Cleaning staff top up detergent through an opening in the left side of a docking station. Please design its cover.

The opening is 186 mm wide and 229 mm high, in a curved upright skin that you get as a surface. Its corners are rounded to 45 mm. The skin is split upright into a front and a rear shell, 105 mm behind the opening's front edge. There the opening is highest; to both sides its top and bottom edges each close in by 1.2 mm in every 100 mm. The cover should lie flush in it with an even gap of about 1 mm. Behind it hangs a steel strip, 30 mm wide, with one M6 thread. Measured from the opening's lower front corner, taken as sharp, the thread is 67 mm back and 55 mm up. The strip's face lies 208.5 mm from the station's middle plane; the skin is about 44 mm further out at the thread, 51 mm at most, and only 4 mm at the opening's front edge.

The cover must come off with one screw and be easy to hold with a wet or gloved hand. Detergent will run down it. It must match the painted skin round it. 2,000 a year.

The one thread lies far behind the skin, and the hand needs something to hold. A single deep pocket answers both.

The cover is moulded in ABS, 3.5 mm thick, and painted with the neighbouring skins. Its pocket is about 146 × 66 mm at the floor, and the back of that floor rests on the steel strip. A 6.6 mm hole there takes the M6 screw. The cover can't turn about its one screw, because the edges have only 1.2 mm of gap.

At the pocket's top a slot, 78 mm wide and about 30 mm deep, lets the fingers reach up behind the skin, so a wet hand hooks the cover instead of pinching it.

The slot is cut along the mould's pull and straddles the pocket's upper corner, so it needs no slide. The pocket's walls flare outward for the same reason.

The part in build123d (millimetres):

```python
"""Station hatch. x runs out to the left from the station's middle plane, y back from its front, z up from the floor.
The opening's lower front corner, taken as sharp, lies at y = 64.8, z = 620."""

import functools
import math
from build123d import *

WALL = 3.5
STATION_PLAN = ((40, 0), (115, 2), (192, 36), (250, 110), (264, 172), (250, 262), (190, 310), (60, 310))
ST_SPLIT = 170
HATCH, GRIP, GRIP_X, LOCK, FINGER_SLOT = (66, 250, 620, 847), (86, 236, 639, 709), 212, (132, 675), (134, 212, 701, 716)
PLANES = {"x": Plane.YZ, "y": Plane.XZ, "z": Plane.XY}  # sketches are in (y, z), (x, z) and (x, y)
WAYS = {"x": Vector(1, 0, 0), "y": Vector(0, 1, 0), "z": Vector(0, 0, 1)}


def outline(*points):
    """A closed sketch through points; a third number rounds that corner."""
    runs = []
    for k, p in enumerate(points):
        here, before, after = (Vector(*q[:2]) for q in (p, points[k - 1], points[(k + 1) % len(points)]))
        a, b = (before - here).normalized(), (after - here).normalized()
        if len(p) > 2 and p[2] > 0:
            half = math.radians(a.get_angle(b)) / 2
            leg = p[2] / math.tan(half)
            runs.append((here + a * leg, here + (a + b).normalized() * (p[2] / math.sin(half) - p[2]), here + b * leg))
        else:
            runs.append((here,))
    edges = []
    for k, run in enumerate(runs):
        if len(run) == 3:
            edges.append(Edge.make_three_point_arc(*run))
        if (run[-1] - runs[(k + 1) % len(runs)][0]).length > 1e-6:
            edges.append(Edge.make_line(run[-1], runs[(k + 1) % len(runs)][0]))
    return Face(Wire(edges))


def rect(u0, u1, v0, v1, r=0):
    return outline((u0, v0, r), (u1, v0, r), (u1, v1, r), (u0, v1, r))


def disc(u, v, d):
    return Face(Wire([Edge.make_circle(d / 2, Plane((u, v, 0)))]))


def shifted(points, gaps, closed=True):
    """The corners of a polygon whose edges have each moved to their right by a gap."""
    p = [Vector(*q[:2]) for q in points]
    ways = [(p[(k + 1) % len(p)] - p[k]).normalized() for k in range(len(p) - (not closed))]
    lines = [(Vector(w.Y, -w.X), g) for w, g in zip(ways, gaps if isinstance(gaps, (list, tuple)) else [gaps] * len(ways))]
    out = []
    for k, q in enumerate(p):
        (m, g), (n, h) = (lines[k - 1], lines[k]) if closed else (lines[max(k - 1, 0)], lines[min(k, len(lines) - 1)])
        det = m.X * n.Y - m.Y * n.X
        move = Vector(g * n.Y - h * m.Y, m.X * h - n.X * g) / det if abs(det) > 1e-9 else m * g
        out.append((q.X + move.X, q.Y + move.Y))
    return out


def laid(axis, at, sketch):
    return sketch.moved(Location(WAYS[axis] * at) * PLANES[axis].location)


def prism(axis, a, b, sketch):
    return Solid.extrude(laid(axis, a, sketch), WAYS[axis] * (b - a))


def taper(axis, *levels):
    """A drafted body through (place on the axis, sketch) levels."""
    return Solid.make_loft([laid(axis, at, sketch).outer_wire() for at, sketch in levels], ruled=True)


def pad(axis, a, b, *sketches, mode=Mode.ADD):
    extrude([laid(axis, a, s) for s in sketches], amount=abs(b - a), dir=WAYS[axis] * math.copysign(1, b - a), mode=mode)


def pocket(axis, a, b, *sketches):
    pad(axis, a, b, *sketches, mode=Mode.SUBTRACT)


def holes(axis, a, b, d, places):
    pocket(axis, a, b, *(disc(*p, d) for p in places))


def remove(*bodies):
    for body in bodies:
        add(body, mode=Mode.SUBTRACT)


def common(a, b):
    found = a.intersect(b)
    return Part(list(found.solids()))


def less(a, *others):
    return Part(list(a.cut(*others).solids()))


def ring(half, z, rake=0.0, inset=0.0):
    """A fair closed curve inside a symmetric polygon, of which half is the side toward +x, from front to rear."""
    corners = shifted([(0, half[0][1]), *half, (0, half[-1][1])], -inset, False)
    knots = [0] * 4 + [k + 0.5 for k in range(1, len(half) - 1)] + [len(half)] * 4
    return Wire([Edge.make_bspline([Vector(s * x, y, z + rake * y) for x, y in corners[::s]], knots, 3) for s in (1, -1)])


@functools.cache
def tower(inset, z0=70, z1=1030):
    return Solid.extrude(Face(ring(STATION_PLAN, z0, 0, inset)), Vector(0, 0, z1 - z0))


def hatch_outline(gap):
    """It is highest at the shells' split, so that both draw out of their moulds."""
    y0, y1, z0, z1 = HATCH
    edge = lambda z, way: [(y + out * gap, z + way * (gap - 0.012 * abs(y - ST_SPLIT)), (44 + gap) * abs(out)) for y, out in ((y0, -1), (ST_SPLIT, 0), (y1, 1))]
    return outline(*edge(z0, -1), *edge(z1, 1)[::-1])


@functools.cache
def hatch_form(inset):
    y0, y1, z0, z1 = GRIP
    return less(tower(inset), taper("x", *((x, rect(y0 - g, y1 + g, z0 - g, z1 + g, 22 + g)) for x, g in ((GRIP_X - inset, inset - 2), (280, inset + 1)))))


def finger_slot():
    """The fingers reach up behind the skin through it."""
    y0, y1, z0, z1 = FINGER_SLOT
    return taper("x", *((x, rect(y0 + g, y1 - g, z0 + g, z1 - g, 3 - g)) for x, g in ((GRIP_X - 8, 0), (GRIP_X + 30, 2))))


with BuildPart() as part:
    add(common(hatch_form(0), prism("x", 160, 300, hatch_outline(0))))
    remove(hatch_form(WALL), finger_slot())
    holes("x", 200, 220, 6.6, [LOCK])

result = part.part
```
